Inside the front of a driverless vehicle, this part carries a computer, a circuit board and a second shelf that weighs about 4 kg with its switchgear. It rests on four M6-tapped feet at 266 mm left and right, seen from the front, and 30 mm fore and aft of a centre point, which is the datum, level with the feet's tops. The upper shelf's M6 posts stand at 190 and 30 mm; the board has M3 holes 140 × 80 mm apart, centred 95 mm left and 3 mm forward, and the computer two M4 holes 148 mm apart, centred 90 mm right and 3 mm forward. An M16 panel socket must face forward, 178 mm right, 105 mm ahead and 16 mm up. A bulkhead stands 49 mm behind, and a rocking castor mount rises to 3.5 mm below the feet's tops. 150 a year.

The castor mount leaves no depth for ribs or flanges underneath, so the shelf is a flat 3 mm sheet, 556 × 96 mm, reaching from foot to foot. Galvanised steel needs no paint after cutting. The rear edge stays 4 mm off the bulkhead.

The fastenings keep the underside nearly flat. The upper shelf's posts stand on clinch studs that end flush below. The computer's M4 clinch nuts stand 2 mm down and clear the mount. The board's posts screw into M3 threads cut in the sheet itself.

The socket sits well ahead of the front edge, so a tongue 36 mm wide runs forward and bends up behind it, with a 16.25 mm hole. That saves a separate bracket. But the hole's edge is only 1.9 mm from the end of the bend, where 3 mm sheet needs about 6 mm, so a hole cut to size in the flat would be pulled out of round. The flat blank therefore gets only a 5 mm pilot there, 7.5 mm from the bend, and this is drilled out to 16.25 mm after bending. The model shows the finished hole, so a blank unfolded from it needs the pilot put in that hole's place.

The price of a flat sheet is a 532 mm span that will vibrate; this has to be tested with the electrics fitted.

The part in build123d (millimetres):

```python
"""Lower shelf. Its tongue holds the panel socket (RESCUE).
The front faces -y and the underside is z = 0; the origin lies 3 mm ahead of the brief's datum."""

import math
from build123d import *

CASTOR_X = 190
CASTOR_Y = 305
SHELF_LEDGE_TOP = 130
SHELF, SHELF_Y, SHELF_POSTS = (420, 96, 3), -308, (15, 85)
LOWER_SHELF_W, SHORT_POST_X, SHELF_POST_PITCH = 556, 266, 60
SHELF_Z = (SHELF_LEDGE_TOP + SHELF_POSTS[0], SHELF_LEDGE_TOP + sum(SHELF_POSTS) + SHELF[2])
RESCUE_AT = (178, -410, 161)
TONGUE_W = 36
SOCKET_HOLE = 16.25
IO_X = -95
IO_HOLES = (140, 80)
COMPUTER_X = 90
COMPUTER_BOLTS = 148
CLEAR = {3: 3.4, 4: 4.5, 5: 5.5, 6: 6.6, 8: 9, 10: 11}
CLINCH = {4: (5.4, 7.9, 2), 5: (6.4, 8.7, 2), 6: (8.7, 11, 4)}  # self-clinching nuts: hole, body, height
LOW, HIGH = (Align.CENTER, Align.CENTER, Align.MIN), (Align.CENTER, Align.CENTER, Align.MAX)
CUT = Mode.SUBTRACT
ENDS = (Location(), Rot(0, 0, 180))  # as it is, and after half a turn: the right-hand feet repeat on the left


def corners(w, h):
    return [(s * w / 2, t * h / 2) for s in (1, -1) for t in (1, -1)]


def facing(origin, z, x):
    return Location(Plane(origin=origin, x_dir=x, z_dir=z))


def rod(d, z0, z1, at=((0, 0),), mode=Mode.ADD):
    """Cylinders along z, added to or cut from the part that is being built."""
    with Locations(*[(x, y, min(z0, z1)) for x, y in at]):
        Cylinder(d / 2, abs(z1 - z0), align=LOW, mode=mode)


def drilled(d, depth, *places):
    """Holes down the -z of each place."""
    with Locations(*[p * Pos(0, 0, 1) for p in places]):
        Cylinder(d / 2, depth + 1, align=HIGH, mode=CUT)


def bends(points, radii):
    """Start, way in, end and way out of the arc that rounds each corner of a polyline."""
    for a, b, c, r in zip(points, points[1:], points[2:], radii):
        u, v = (b - a).normalized(), (c - b).normalized()
        run = r * math.tan(math.radians(u.get_angle(v)) / 2)
        yield b - u * run, u, b + v * run, v


def rounded(points, radii):
    edges, last = [], points[0]
    for start, way, end, _ in bends(points, radii):
        edges += [Edge.make_line(last, start), Edge.make_tangent_arc(start, way, end)]
        last = end
    return edges + [Edge.make_line(last, points[-1])]


def folded(plane, points, t, radius):
    """Section of a bent sheet: the points follow one face, the metal lies to their left, the radii are inside ones."""
    face = [Vector(p) for p in points]
    ways = [(b - a).normalized() for a, b in zip(face, face[1:])]
    left = [Vector(-w.Y, w.X) for w in ways]
    back = [p + (m + n) * (t / (1 + m.dot(n))) for p, m, n in zip(face, left[:1] + left, left + left[-1:])]
    radii = radius if isinstance(radius, tuple) else [radius] * (len(face) - 2)
    outside = [u.cross(v).Z > 0 for u, v in zip(ways, ways[1:])]
    edges = rounded(face, [r + t * o for r, o in zip(radii, outside)]) + rounded(back, [r + t * (not o) for r, o in zip(radii, outside)])
    section = Face(Wire(edges + [Edge.make_line(face[k], back[k]) for k in (0, -1)]))
    return plane * (section if section.normal_at().Z > 0 else -section)


def round_holes(d, points):
    with Locations(*points):
        Circle(d / 2, mode=CUT)


SHELF_FEET = [(SHORT_POST_X, s * SHELF_POST_PITCH / 2) for s in (1, -1)]


def shifted(points, *centres):
    return [(x + cx, y + cy) for cx, cy in centres for x, y in points]


def placed(points, *places):
    return [tuple((place * Pos(*p)).position)[:2] for place in places for p in points]


SHELF_SCREWS = shifted(corners(2 * CASTOR_X, SHELF_POST_PITCH), (0, -CASTOR_Y - SHELF_Y))
LOWER_SHELF_SCREWS = shifted(placed(SHELF_FEET, *ENDS), (0, -CASTOR_Y - SHELF_Y))
RESCUE = facing((RESCUE_AT[0], RESCUE_AT[1] - SHELF_Y, RESCUE_AT[2] - SHELF_Z[0]), (0, -1, 0), (1, 0, 0))


def shelf(width, feet, threads):
    """M3 is tapped in the sheet; larger threads are clinch nuts."""
    with BuildPart() as plate:
        with BuildSketch():
            RectangleRounded(width, SHELF[1], 6)
            round_holes(CLEAR[6], feet)
            for d, points in threads.items():
                round_holes(CLINCH[d][0] if d in CLINCH else d, points)
        extrude(amount=SHELF[2])
    return plate.part


LOWER_SHELF_THREADS = {3: shifted(corners(*IO_HOLES), (IO_X, 0)), 4: [(COMPUTER_X + s * COMPUTER_BOLTS / 2, 0) for s in (1, -1)]}

t, (x, y, z) = SHELF[2], RESCUE.position
with BuildPart() as plate:
    add(shelf(LOWER_SHELF_W, LOWER_SHELF_SCREWS, LOWER_SHELF_THREADS))
    rod(6, 0, t, SHELF_SCREWS, CUT)
    extrude(folded(Plane.YZ.offset(x), [(y, z + 14), (y, 0), (10 - SHELF[1] / 2, 0)], t, t), amount=TONGUE_W / 2, both=True)
    drilled(SOCKET_HOLE, t, RESCUE)  # finished size: the flat blank has a 5 mm pilot, drilled out after bending

result = plate.part
```
